Each drive wheel of a 40 kg indoor robot needs a part that holds its motor and bearings and slides up and down.

Datum: the wheel's axis on the gearhead's face; x fore and aft, y up, z towards the wheel.
- Gearhead: 80 mm square, 36 mm pilot 2.5 high, four M5 threads on a 94 mm circle at 45°.
- Two 6004 bearings (42 x 12 each), side by side. A 2 mm cover under the heads of the gearhead's bolts keeps them in. The wheel's middle is at z 62.
- Two upright 12 mm rods at x ±64, z 16, with LM12LUU bushings (21 x 57) starting at y 34; their circlips leave 43.5 mm between them.
- A 24 mm spring at x 0, z 16 presses down at y 30 with 56 N.
- Rubber stops at x ±34 must be met at y 84.
- Between y 9 and 32 the part passes a 92 mm wide opening.

The tyre bears 100 N and pushes 51 N, 101 at peak. We need 300 a year.

Bearings, rods and gearhead must line up, so one block holds all their seats, milled from 6061. The gearhead pilot and the bearing seat are cut in one set-up, which keeps motor and axle concentric.

The thickness is 32 mm: an 8 mm shoulder behind 24 mm of bearings. It also leaves 5.5 mm of wall beside each 21 mm bushing bore.

The lower body is 84 mm wide and so passes the 92 mm opening with 4 mm a side. Above it two ears reach out to 82 mm each side for the bushings. They are 43.3 mm high and fit between the circlips with 0.2 mm of play. Their top lies at y 84, where the stops meet it.

The spring sits in a pocket 25 mm wide and 54 deep, which guides it and leaves 9 mm of metal above the bearing seat. The inner corners under the ears have an 8 mm radius, which a stout cutter can follow.

The model, in CadQuery:

```python
"""Wheel carrier."""

import math
import cadquery as cq

CLEAR = {2.2: 2.5, 3: 3.4, 4: 4.5, 5: 5.5, 6: 6.6, 8: 9}  # clearance holes
LEAD_IN = 0.3


def pair(x, y=0):
    return [(x, y), (-x, y)]


def polar(r, turn):
    """x, y of a point at radius r; turn is in degrees, 0 at -y and 90 at +x."""
    return r * math.sin(math.radians(turn)), -r * math.cos(math.radians(turn))


CARRIER_T = 32
CARRIER_HALF = 42
EAR_HALF = 82
EAR_LOW = 40.7
EAR_HIGH = 84
CARRIER_CORNER = 4
CARRIER_ROOT = 8
ROD_Y = 64
BUSH_D = 21
SPRING_POCKET, SPRING_SEAT = 25, 30
GEARHEAD_PILOT = 36
GEARHEAD_BOLTS = [polar(47, 45 + 90 * k) for k in range(4)]  # 94 mm bolt circle
BEARING_D = 42
BEARING_W = 12

CARRIER_LINE = [(CARRIER_HALF, -CARRIER_HALF), (CARRIER_HALF, EAR_LOW), (EAR_HALF, EAR_LOW), (EAR_HALF, EAR_HIGH)]
CARRIER_BORES = [(BUSH_D, pair(ROD_Y), EAR_HIGH - EAR_LOW + 1), (SPRING_POCKET, [(0, 0)], EAR_HIGH - SPRING_SEAT)]  # seats H7 for the bushings; the spring's pocket

carrier = (
    cq.Workplane("XY")
    .polyline(CARRIER_LINE + [(-x, y) for x, y in reversed(CARRIER_LINE)])
    .close()
    .extrude(CARRIER_T)
    .edges("|Z and (not (<Y or <X or >X))")
    .fillet(CARRIER_ROOT)
    .edges("|Z and (<Y or <X or >X)")
    .fillet(CARRIER_CORNER)
)

carrier = (
    carrier.faces(">Z")
    .workplane(origin=(0, 0, 0))
    .cboreHole(GEARHEAD_PILOT, BEARING_D, 2 * BEARING_W)  # seat H7 for two 6004
    .faces(">Z")
    .edges(cq.selectors.RadiusNthSelector(-1))
    .chamfer(0.4)
    .faces(">Z")
    .workplane(origin=(0, 0, 0))
    .pushPoints(GEARHEAD_BOLTS)
    .hole(CLEAR[5])
)

for d, at, deep in CARRIER_BORES:
    bores = cq.Workplane("XZ", origin=(0, EAR_HIGH, CARRIER_T / 2)).pushPoints(at).circle(d / 2).extrude(deep)
    carrier = carrier.cut(bores)
carrier = carrier.faces(">Y").edges("%CIRCLE").chamfer(LEAD_IN)

result = carrier
```
